A loose tray keeps pens, clips and small things in order at the front of a shallow steel office drawer.

The drawer is 346 mm wide inside at its front end and has walls at least 75 mm high. The tray lies on the flat, painted bottom and must not scratch it. It should take up no more than the front 110 mm, so that paper fits behind it.

It has to hold new pencils, 175 mm long, lying across the drawer, and keep two sorts of small items apart from them. Fingers must be able to pick a clip out of a corner and lift the whole tray out for cleaning. It holds less than 1 kg.

4,000 a year, at low cost.

A shallow basin with two partitions does the job, and at 4,000 a year a simple two-part mould can pay for itself. I choose black ABS: it is tough, doesn't scratch paint and hides ink marks.

The tray is 330 x 90 x 25 mm. That leaves about 8 mm at each side, so it drops in easily and fingers can reach its rim. The partitions stand 20 and 90 mm right of the middle. They leave about 180 mm of floor length for pencils and two bays of roughly 70 mm for small things.

Walls and floor are 2 mm throughout, so that the tray cools evenly. The walls lean 3° and the partitions taper by 0.75° a side, from 1.6 mm at the foot, so the tray leaves the mould freely. The basin's lower edges are rounded, 5 mm inside, which lets a fingertip sweep a clip up the wall.

CAD program (CadQuery, mm):

```python
"""Pen tray."""

import cadquery as cq

TRAY_L, TRAY_W, TRAY_H, TRAY_T, PARTITION_X = 330, 90, 25, 2, (20, 90)


def basin(inset):
    return (
        cq.Workplane("XY", origin=(0, 0, TRAY_H))
        .workplane(invert=True)
        .rect(TRAY_L - 2 * inset, TRAY_W - 2 * inset)
        .extrude(TRAY_H - inset, taper=3)
        .edges("not >Z")
        .fillet(7 - inset)
    )


profiles = (
    cq.Sketch()
    .push([(x, TRAY_H / 2) for x in PARTITION_X])
    .trapezoid(1.6, TRAY_H, 89.25)
)
partitions = cq.Workplane("XZ").placeSketch(profiles).extrude(TRAY_W, both=True)

tray = partitions.intersect(basin(0)).union(basin(0).cut(basin(TRAY_T)))
tray = (
    tray.faces()
    .filter(lambda face: abs(face.normalAt().x) > 0.9995)
    .edges()
    .filter(lambda edge: edge.Center().z < TRAY_H - 1)
    .fillet(1)
)

result = tray
```
